Fitting a 10 kg control box into the end of a cart is awkward: one person has to hold it up while starting four bolts through its back. Two arms should carry it meanwhile. Each stands out from an upright 12 mm steel plate, and its top must be level with the box's floor so that the bolt holes line up. The box is 275 mm wide, reaches 203 mm out from the plate and is slid in from the front. A screw head sits under its floor in line with one arm, 180 mm from the plate. Painted, indoors, 240 a year.

A flat bracket standing on edge is stiff enough and needs no bending. I cut it from 12 mm S235 plate, which welds well to the upright plate behind it.

The arm is 150 mm long. That supports most of the box's depth and stops well short of the screw head at 180. It tapers from 28 mm deep at the root to a lower edge 12 mm down at the tip. If the whole 98 N rests on one tip, the root sees 15 N m, about 9 MPa.

The top edge is straight, since it sets the height of the bolt holes. Over the last 12 mm it falls by 4, so the box's back edge rides up onto the arm and doesn't catch on it.

The part in build123d (millimetres):

```python
"""Box rest."""

from build123d import *

PLATE_T = 12
REST_L = 150
REST_ROOT = 28
REST_TIP = 12
REST_LEAD_IN = 4
outline = [(0, 0), (0, -REST_ROOT), (REST_L, -REST_TIP), (REST_L, -REST_LEAD_IN), (REST_L - 3 * REST_LEAD_IN, 0)]
thickness = PLATE_T
holes = ()
windows = ()

with BuildPart() as part:
    with BuildSketch():
        with BuildLine():
            Polyline(*outline, close=True)
        make_face()
        for x, y, d in holes:
            with Locations((x, y)):
                Circle(d / 2, mode=Mode.SUBTRACT)
        for x, y, w, h, r in windows:
            with Locations((x, y)):
                RectangleRounded(w, h, r, mode=Mode.SUBTRACT)
    extrude(amount=thickness / 2, both=True)

result = part.part
```
